A 3 mm cable comes down behind a sliding carriage and must be led forward beneath it, to hang freely from there to a pipette. Take the lower of two M3 holes, 10 apart, in the rear face of a 10 mm wide steel mast as datum. The carriage's underside is 19 below it. The cable must leave 21.5 ahead, slanting down to the left at 40 degrees from upright, and its fixed bends may not go under 9 mm radius. A column beneath the carriage has its wall 1 mm to the right of datum, and at the rear end of travel a housing wall passes below, with its top 31 down and its front face 14.5 ahead of datum. An in-line fuse, 10 x 40 with a waist 9 across and 10.6 long, is to be held here too, and the cable tied. 150 a year, indoors.

The path has two bends in different planes within a few centimetres, and a clip and a tie point belong beside it. Nylon powder printing makes all of that as one piece without a tool, and PA12 is springy enough for the clip.

The tube has a bore of 4 for the 3 mm cable and a wall of 1.2. Its level run lies 0.5 under the carriage, 5 mm above the housing wall and 1.3 from the column. The mouth dips 1.4 below the top of that wall, but stays 3.8 ahead of it. All bends have a radius of 9, and the mouth is rounded inside so that the cable does not rub on an edge. The bore only just passes the cable, so the cable is threaded before its plug is fitted.

A 2 mm pad goes under the mast's two screws. The fuse's 9 mm waist snaps through an opening of 8.2, and a saddle with an eye takes the cable tie.

CAD program (CadQuery, mm):

```python
"""Loop duct. Zero is on the tube's axis at its upper end: 3.5 left of the datum hole, 7.5 behind the mast's rear face and 10 below the hole. x points right, y backward and z up."""

import math
import cadquery as cq

CLEARANCE = {2.5: 2.9, 3: 3.4, 4: 4.5, 5: 5.5, 6: 6.6, 8: 9.0}
TIE_W, TIE_T, SADDLE_T = 2.5, 0.9, 2  # a cable tie, and the saddle that it draws its cable to
SLIDE_Y = (197, 272)
SLIDE_Z = (450, 496)
MAST_T = 1.5
MAST_X = (-226, -216)
LOOP_D, LOOP_Y, LOOP_SLANT = 3, 252, math.radians(40)
LOOP_AIM, LOOP_BEND = cq.Vector(-math.sin(LOOP_SLANT), 0, -math.cos(LOOP_SLANT)), 3 * LOOP_D  # the radius of its fixed bends
DUCT_BORE, DUCT_WALL, DUCT_PAD = 4, 1.2, 2
DUCT_X, DUCT_Y, DUCT_Z = -224.5, 281, (SLIDE_Z[0] - DUCT_BORE / 2 - DUCT_WALL - 0.5, 459)
FUSE_WAIST = (9, 10)
FUSE_Z = 501
MAST_SCREW_D, MAST_SCREW_Z = 3, (469, 479)


def around(middle, size):
    return (middle - size, middle + size)


def block(x, y, z):
    """A box between three pairs of stations."""
    return (
        cq.Workplane("XY")
        .box(x[1] - x[0], y[1] - y[0], z[1] - z[0], centered=False)
        .translate((x[0], y[0], z[0]))
    )


# On the mast's back: a clip for the fuse, a saddle for the tie, and a tube that leads the cable forward under the Y carriage; the cable is threaded before its plug is fitted
face, back = SLIDE_Y[1] + MAST_T, SLIDE_Y[1] + MAST_T + DUCT_PAD
(waist, grip), foot = FUSE_WAIST, DUCT_Z[0] + LOOP_BEND + 0.5
mast_x = sum(MAST_X) / 2

# The tube, with a rounded mouth
upper = cq.Vector(DUCT_X, DUCT_Y, DUCT_Z[1])
bend_1 = cq.Vector(DUCT_X, DUCT_Y, DUCT_Z[0] + LOOP_BEND)
level_1 = cq.Vector(DUCT_X, DUCT_Y - LOOP_BEND, DUCT_Z[0])
level_2 = cq.Vector(DUCT_X, LOOP_Y + LOOP_BEND, DUCT_Z[0])
bend_2 = cq.Vector(DUCT_X, LOOP_Y, DUCT_Z[0]) + LOOP_AIM * LOOP_BEND
way = cq.Wire.assembleEdges([
    cq.Edge.makeLine(upper, bend_1),
    cq.Edge.makeTangentArc(bend_1, cq.Vector(0, 0, -1), level_1),
    cq.Edge.makeLine(level_1, level_2),
    cq.Edge.makeTangentArc(level_2, cq.Vector(0, -1, 0), bend_2),
    cq.Edge.makeLine(bend_2, bend_2 + LOOP_AIM),
])
tube = (
    cq.Workplane("XY", origin=upper.toTuple())
    .circle(DUCT_BORE / 2 + DUCT_WALL)
    .circle(DUCT_BORE / 2)
    .sweep(way)
    .faces("<Z")
    .edges(cq.selectors.LengthNthSelector(0))
    .fillet(0.6)
)

# The pad on the mast, and the web from it to the tube
pad = block(MAST_X, (face, back), (foot, FUSE_Z + grip / 2))
web = block(around(DUCT_X, DUCT_BORE / 2 + 0.5), (face, DUCT_Y), (foot, DUCT_Z[1])).cut(
    cq.Workplane("XY", origin=(DUCT_X, DUCT_Y, foot))
    .circle(DUCT_BORE / 2 + DUCT_WALL / 2)
    .extrude(DUCT_Z[1] - foot)
)

# A rib from the pad to the loop's cable, with an eye for the tie
top, tie_z = DUCT_Y - LOOP_D / 2, DUCT_Z[1] + TIE_W + 0.5
rib_x = around(DUCT_X, LOOP_D / 2)
saddle = block(rib_x, (back, top), around(tie_z, TIE_W + 1)).cut(
    block(rib_x, (top - SADDLE_T - TIE_T - 0.4, top - SADDLE_T), around(tie_z, TIE_W / 2 + 0.25))
)

# The fuse's clip, open to the rear
half = [(waist / 2 - 0.4, 0), (waist / 2 - 0.4, 2.2), (waist / 2 + 2, 5), (waist / 2 + 2, waist)]
fuse_plane = cq.Workplane("XY", origin=(mast_x, DUCT_Y, FUSE_Z))
clip = (
    fuse_plane.circle(waist / 2 + DUCT_WALL)
    .circle(waist / 2)
    .extrude(grip / 2, both=True)
    .cut(
        fuse_plane.polyline([(-u, v) for u, v in reversed(half)] + half)
        .close()
        .extrude(grip / 2, both=True)
    )
)

# Clearance holes for the mast's screws
holes = (
    cq.Workplane("XZ", origin=(mast_x, back, 0))
    .pushPoints([(0, z) for z in MAST_SCREW_Z])
    .circle(CLEARANCE[MAST_SCREW_D] / 2)
    .extrude(DUCT_PAD)
)

result = (
    tube.union(pad)
    .union(web)
    .union(saddle)
    .union(clip)
    .cut(holes)
    .translate((-DUCT_X, -DUCT_Y, -DUCT_Z[1]))
)
```
